This piece closes one end of a pool cleaner's brush roller, carries its axle and passes on the drive. Distances are from the machine's middle along the axle.

- Roller: PVC pipe, 63 mm outside and 57 mm inside, ending at 157. A 4 mm cross pin at 149 locks it.
- Pulleys and a flange slide on from outside, between 162.2 and 190.5. Their bores are 16.2 mm across with two flats 13.2 mm apart. At 162.2 the inner pulley's bore opens at 45° to 19 mm across and 16 mm over the flats, to clear a root radius of up to 1.5 mm.
- A rubber track runs from 161 to 188 with its inner face at 29.8 mm radius. It must not wander inward.
- Plain bush: 13 mm bore, from 191 to 202. Outside it goes a 1.5 mm clip with a 10.6 mm bore.
- A blocked roller's belt pulls sideways with 185 N at 166.4, with 3.7 N·m of torque.
- The pipe must flood and drain.
- 80,000 a year, in chlorinated water.

Pipe plug, track wall, pulley seat and axle are one acetal moulding, which runs in the wet bush without a metal shaft.

The belt's pull bends the axle hard where it leaves the disc, 34 mm from the bush's middle. The bush takes 171 N, so the moment there is about 5 N·m. The flatted section, 16 mm across and 13 mm over its flats, sees some 15 MPa. A 1.5 mm root radius eases the corner. Inside, a boss and four ribs, 5.8 mm high at the boss and 5.2 mm at the spigot, lead the load out to the spigot.

The spigot enters the pipe by 22 mm and is a light press fit. An 82 mm flange keeps the track off the brush. The axle is 12.7 mm thick and cored from within, so that its wall stays moderate. A groove near its tip takes the clip.

Four 6 mm holes in the disc flood and drain the pipe. The mould's outer halves meet in a plane through the axis and open square to the flats, so journal, flats and groove need no draft.

CAD program (build123d, mm):

```python
"""Tube end. Spigot, flange, track seat and stub axle in one; z is the distance from the machine's middle along the axle. A boss and four ribs behind the axle carry the belt's pull to the spigot."""

from math import hypot, radians, tan
from build123d import *

lean = 1
axle_d = 12.7
axle_tip_x = 213
axle_flats, axle_key_d = 13, 16
axle_bore, axle_root_r, axle_boss_d, axle_rib_t, axle_rib_h = 7.4, 1.5, 11.6, 2, 6  # the stub axle's foot
wheel_tube_d, wheel_tube_wall = 63, 3  # PVC pipe
flange_x, flange_t, flange_d = 157, 3, 82
spigot_l, flood_r, flood_d, flood_count = 22, 21, 6, 4
roller_pin_x = 149
roller_pin_d = 4
roller_pin_l = 70
outer_flange_x = 188.5
outer_flange_t = 2
track_x = 174.5
track_r = 28.5
tread_r = track_r + 1.3  # the wheels stretch each track by 7 mm, which is about 20 N in TPE of 85 Shore A
groove_w, disc_t = 4, 1.9
row_w = 8.4
plate_x = 198
bush_flange_t = 4
clip_t = 1.5
clip_groove_d = 10.5


def front(y):
    """A plane on the -y end: across it x, up z."""
    return Plane.XZ.offset(y)


def level(z):
    return Plane.XY.offset(z)


def outline(*points, on=Plane.XZ):
    """A closed sketch through the points; a third number rounds that corner."""
    with BuildSketch() as sketch:
        with BuildLine():
            Polyline(*(p[:2] for p in points), close=True)
        make_face()
        for u, v, r in (p for p in points if len(p) == 3):
            fillet(sketch.vertices().sort_by_distance((u, v))[0], r)
    face = sketch.face()
    return on * (face if face.normal_at().Z > 0 else -face)


def peg(d, length, draft=lean):
    """A drafted pin or hole that stands on z = 0 with diameter d. A negative length hangs down, a negative draft widens."""
    cone = Solid.make_cone(d / 2, d / 2 - abs(length) * tan(radians(draft)), abs(length)) if draft else Solid.make_cylinder(d / 2, abs(length))
    return cone if length > 0 else Rot(180, 0, 0) * cone


def pad(size, r, length, draft=lean):
    """The same with a rounded oblong for its foot."""
    less = abs(length) * tan(radians(draft))
    with BuildPart() as block:
        for z, inset in ((0, 0), (length, less)):
            with BuildSketch(level(z)):
                if r:
                    RectangleRounded(size[0] - 2 * inset, size[1] - 2 * inset, max(r - inset, 0.2))
                else:
                    Rectangle(size[0] - 2 * inset, size[1] - 2 * inset)
        loft(ruled=True)
    return block.part


def put(shape, on, *points, mode=Mode.ADD):
    """Adds the shape to the piece that is being built, at each point of a plane."""
    add([on.location * Pos(*p) * shape for p in points or [(0, 0)]], mode=mode)


def cut(shape, on, *points):
    put(shape, on, *points, mode=Mode.SUBTRACT)


clip_x = plate_x + bush_flange_t + 0.3


def keyed(play=0):
    """The axle's driving section, with two flats."""
    with BuildSketch() as section:
        Circle(axle_key_d / 2 + play)
        Rectangle(2 * axle_key_d, axle_flats + 2 * play, mode=Mode.INTERSECT)
    return section.sketch


spigot_r = wheel_tube_d / 2 - wheel_tube_wall
row_x = track_x - groove_w / 2 - disc_t - row_w


def roller_pin_hole(z, d=roller_pin_d):
    return front(-roller_pin_l / 2).location * Pos(0, z) * peg(d, roller_pin_l, 0)


r, face, start = axle_d / 2, flange_x + flange_t, flange_x - spigot_l
groove, shoulder_x, back = clip_groove_d / 2, outer_flange_x + outer_flange_t, level(row_x - 3)
with BuildPart() as end:
    revolve(outline(
        (spigot_r - 2.8, start), (spigot_r - 0.8, start), (spigot_r - 0.2, start + 1), (spigot_r + 0.02, start + 8), (spigot_r + 0.02, flange_x), (spigot_r + 3, flange_x), (flange_d / 2, flange_x + 0.4), (flange_d / 2, face - 0.3, 1),
        (tread_r, face + 0.2), (tread_r, row_x - 0.8), (10, row_x), (r, row_x), (r, clip_x), (groove, clip_x), (groove, clip_x + clip_t + 0.1), (r, clip_x + clip_t + 0.1),
        (r, axle_tip_x, 5.8), (0, axle_tip_x), (0, axle_tip_x - 3), (2.8, axle_tip_x - 3, 2.5), (axle_bore / 2, row_x - 3.2), (spigot_r - 3.3, row_x - 3.8, 1),
    ), Axis.Z)
    extrude(level(row_x) * keyed(), shoulder_x - row_x)
    fillet([e for e in end.edges().filter_by_position(Axis.Z, row_x - 0.01, row_x + 0.01) if hypot((e @ 0.5).X, (e @ 0.5).Y) < axle_key_d / 2 + 0.1], axle_root_r)
    put(peg(axle_boss_d, -axle_rib_h), back)
    for turn in (0, 90):
        put(Rot(0, 0, turn) * pad((2 * spigot_r - 4, axle_rib_t), 0, -axle_rib_h), back)
    cut(peg(axle_bore, shoulder_x + 1 - row_x + 3.2), level(row_x - 3.2))
    cut(peg(axle_bore, -axle_rib_h, -lean), level(row_x - 3.2))
    with PolarLocations(flood_r, flood_count, 45):
        add(Pos(0, 0, row_x - 5) * peg(flood_d, 5), mode=Mode.SUBTRACT)  # the tube floods and drains through these
    add(roller_pin_hole(roller_pin_x), mode=Mode.SUBTRACT)

result = end.part
```
